A robot servo needs a bracket that fixes its case to the link behind it. Limbs are 20 mm wide, and so is the case.

Set the datum on the servo's output axis, midway between the case's two faces, which are 39 mm apart. The case ends at x = -30 mm. Each face has pilot holes for 2 mm tapping screws, grouped about x = -20. On the rear face there are four at the corners of a 15 mm square. On the output face there are three, 7.3 mm from that centre: one at each side and one toward the case's end.

The link behind bolts on square to x with four M3 screws on a 14 mm circle, and their heads need room behind the case. Moving arms sweep past at 24.3 mm from the middle on the rear side and 26 mm on the output side.

The joint's 3.43 N·m stall torque passes through. Every gram counts. We build 50,000 a year, for outdoor use.

Both case faces offer screws, so the bracket is a U that grips the case from two sides and halves the torque in each cheek. At stall that alone makes 1.715 / (4 × 0.0106) = 40 N a screw on the rear face, and up to 1,715 × 7.7 / 142 = 93 N on the other, taken about its three screws' own centre.

It is one strip of 1.9 mm 5052-H32, 20 mm wide. At this volume a progressive die pierces, trims and bends it in one pass. Steel of equal thickness would weigh almost three times as much.

The web's outer face stands at x = -36.7 mm, which leaves 4.8 mm behind the case for M3 heads. The cheeks' outer faces lie 21.4 mm from the middle. With 1.3 mm screw heads they reach 22.7, so the nearer arm clears them by 1.6 mm.

The output cheek ends in a full 10 mm radius. The rear cheek has a square end with 2.5 mm corners, because its screws sit 10.6 mm from the centre and a full radius would cut through their holes. The round cheek has a fourth, unused hole.

The part in CadQuery (millimetres):

```python
"""Short bracket."""

import math
import cadquery as cq

FACE = 19.5  # outer faces of the two covers
MOTOR_X = -20
HORN_CIRCLE = 14
SHEET = 1.9  # the stock sheet nearest to 2 mm
BEND_R = 1.9  # the sheet's least bend radius
STRIP_W = 20
SHORT_REACH = 36.7
ARM_HOLE, WEB_HOLE, M3_HOLE, M2_HOLE = 7.8, 6, 3.2, 2.2
WEB_PITCH = HORN_CIRCLE / math.sqrt(2)
CHEEK_X, CHEEK_SQUARE, CHEEK_CIRCLE, CHEEK_R = MOTOR_X, 15, 14.6, 2.5
SQUARE_SCREWS = [(CHEEK_X + x * CHEEK_SQUARE / 2, y * CHEEK_SQUARE / 2) for x in (-1, 1) for y in (-1, 1)]
ROUND_SCREWS = [(CHEEK_X + x * CHEEK_CIRCLE / 2, y * CHEEK_CIRCLE / 2) for x, y in ((0, 1), (-1, 0), (0, -1), (1, 0))]


def level(z):
    return cq.Workplane("XY", origin=(0, 0, z))


def u_strip(web, tip, low, high):
    """A bent strip: the web's outside at X = web, the legs' inner faces at Z = low and high."""

    def block(start, grow):
        return (
            cq.Workplane("XY", origin=(start, 0, (low + high) / 2))
            .box(tip - start, STRIP_W, high - low + 2 * grow, centered=(False, True, True))
            .edges("|Y and <X")
            .fillet(BEND_R + grow)
        )

    return block(web, SHEET).cut(block(web + SHEET, 0))


tip = CHEEK_X + STRIP_W / 2
bracket = u_strip(-SHORT_REACH, tip, -FACE, FACE)

# the lower leg has rounded corners, the upper one a full round end
bracket = bracket.edges("|Z and >X").edges("<Z").fillet(CHEEK_R)
scrap = (
    level(FACE)
    .center((CHEEK_X + tip) / 2, 0)
    .rect(STRIP_W / 2, STRIP_W)
    .extrude(SHEET)
    .cut(level(FACE).center(CHEEK_X, 0).circle(STRIP_W / 2).extrude(SHEET))
)
bracket = bracket.cut(scrap)

# holes of the upper leg, the lower leg and the web
bracket = (
    bracket.copyWorkplane(level(FACE))
    .pushPoints([(CHEEK_X, 0)])
    .circle(ARM_HOLE / 2)
    .pushPoints(ROUND_SCREWS)
    .circle(M2_HOLE / 2)
    .cutBlind(SHEET)
    .copyWorkplane(level(-FACE))
    .pushPoints([(CHEEK_X, 0)])
    .circle(ARM_HOLE / 2)
    .pushPoints(SQUARE_SCREWS)
    .circle(M2_HOLE / 2)
    .cutBlind(-SHEET)
    .copyWorkplane(cq.Workplane("YZ", origin=(-SHORT_REACH, 0, 0)))
    .pushPoints([(0, 0)])
    .circle(WEB_HOLE / 2)
    .rarray(WEB_PITCH, WEB_PITCH, 2, 2)
    .circle(M3_HOLE / 2)
    .cutBlind(SHEET)
)

result = bracket
```
